- This piece is the foot of a servo cylinder. It joins the cylinder's belt housing to a pinned eye on the floor plate.
- Datum: pin axis, with z up the leg and x toward the motor.
- Eye: Ø34, 17 mm wide over its thrust flanges.
- Pin: Ø11.98, with a head Ø16 × 2 mm that has a flat 7.3 mm from its axis. Overall length 38 mm. It must neither turn nor creep out. On half the legs it enters from the left, on the others from the right.
- Housing face at z 30: recess Ø59 × 2.5 mm, and M5 threads at x and y ±27.5 mm. The housing is 64 mm wide.
- A sheet cover lies flush in that face from x 31.9 mm outward. Its inner edge needs holding down.
- Floor plate: 34 mm below the pin's middle. The eye also rolls about a level axis square to the pin, which tilts the pin by up to 19°.
- Load: 3.8 kN push or pull along the leg. 360 a year.

Two ears straddle the eye in a 17.3 mm slot, and a plate spreads their load to the housing. The plate is 10 mm thick. Between ears and screws it bends with 1,900 × (27.5 − 13.3) ≈ 27 N m, about 24 MPa over its 67 mm length. C45 takes that easily, and it mills cleanly: plate first, then ears and slot, then one hole through both ears.

A Ø58.8 spigot centres the piece in the housing. The plate reaches 33.5 mm along x, so it laps the cover's edge by 1.6 mm and traps it.

Each ear has a sunk seat for the pin's head, with a flat that stops the pin from turning. Beside it an M5 thread takes a keeper screw, whose head overlaps the pin's. Both ears are cut alike, so one piece serves left and right legs. The ears are rounded to 17 mm, which leaves 17 mm to the floor plate while the pin is level. At 19° of tilt their outer edges reach 18 × sin 19° + 17 × cos 19° ≈ 22 mm down, which still leaves 12 mm.

The model, in CadQuery:

```python
"""Foot clevis. The pin's middle is the origin. Either ear takes the pin's head and its keeper screw."""

import math
import cadquery as cq

CLEAR = {4: 4.5, 5: 5.5, 6: 6.6}
LEAD_IN = 0.5
MILLED_PLAY = 0.2
EYE_W = 15
PIN_HEAD_D, PIN_HEAD_T = 16, 2
PIN_BORE = 12
PIN_HEAD_FLAT = 7.3  # from the axis; keys the pin in its seat
BUSH_FLANGE_T = 1
FORK_W, SLOT_W = 36, EYE_W + 2 * BUSH_FLANGE_T + 0.3
CLEVIS_L, CLEVIS_W, CLEVIS_T, CLEVIS_R = 67, 64, 10, 3
EAR_R, CLEVIS_SPIGOT = 17, 2
KEEPER_M, KEEPER_R, KEEPER_ANGLE = 5, 11.5, 25
KEEPER_AT = (-KEEPER_R * math.sin(math.radians(KEEPER_ANGLE)), KEEPER_R * math.cos(math.radians(KEEPER_ANGLE)))
HOUSING_Z = 30
CLEVIS_M = 5
CLEVIS_X = 27.5
REGISTER_D = 59
CLEVIS_SPIGOT_D = REGISTER_D - MILLED_PLAY
C = LEAD_IN


def pin_head_seat(floor):
    """Its flat lies toward +x."""
    r = (PIN_HEAD_D + MILLED_PLAY) / 2
    flat = PIN_HEAD_FLAT + MILLED_PLAY / 2
    half = math.sqrt(r**2 - flat**2)
    return (
        cq.Workplane(floor)
        .moveTo(flat, half)
        .threePointArc((-r, 0), (flat, -half))
        .close()
        .extrude(PIN_HEAD_T)
    )


CLEVIS_Z = HOUSING_Z - CLEVIS_T

ears = (
    cq.Workplane("XZ")
    .moveTo(-EAR_R, CLEVIS_Z)
    .lineTo(-EAR_R, 0)
    .threePointArc((0, -EAR_R), (EAR_R, 0))
    .lineTo(EAR_R, CLEVIS_Z)
    .close()
    .extrude(FORK_W / 2, both=True)
    .cut(cq.Workplane("XY").box(CLEVIS_L, SLOT_W, 2 * CLEVIS_Z))
)
plate = (
    cq.Workplane("XY", origin=(0, 0, CLEVIS_Z))
    .box(CLEVIS_L, CLEVIS_W, CLEVIS_T, centered=(True, True, False))
    .edges("|Z")
    .fillet(CLEVIS_R)
)
spigot = (
    cq.Workplane("XY", origin=(0, 0, HOUSING_Z))
    .circle(CLEVIS_SPIGOT_D / 2)
    .extrude(CLEVIS_SPIGOT)
    .faces(">Z")
    .edges()
    .chamfer(C)
)

clevis = (
    ears.union(plate)
    .union(spigot)
    .copyWorkplane(cq.Workplane("XY", origin=(0, 0, HOUSING_Z)))
    .rarray(2 * CLEVIS_X, 2 * CLEVIS_X, 2, 2)
    .hole(CLEAR[CLEVIS_M])
    .copyWorkplane(cq.Workplane("XZ", origin=(0, -FORK_W / 2, 0)))
    .pushPoints([KEEPER_AT])
    .hole(KEEPER_M)
)
for way in (1, -1):
    floor = cq.Plane(origin=(0, way * (FORK_W / 2 - PIN_HEAD_T), 0), xDir=(0, 0, -1), normal=(0, way, 0))
    clevis = (
        clevis.cut(pin_head_seat(floor))
        .copyWorkplane(cq.Workplane(floor))
        .pushPoints([(0, 0)])
        .cskHole(PIN_BORE, PIN_BORE + 2 * C, 90)
    )

result = clevis
```
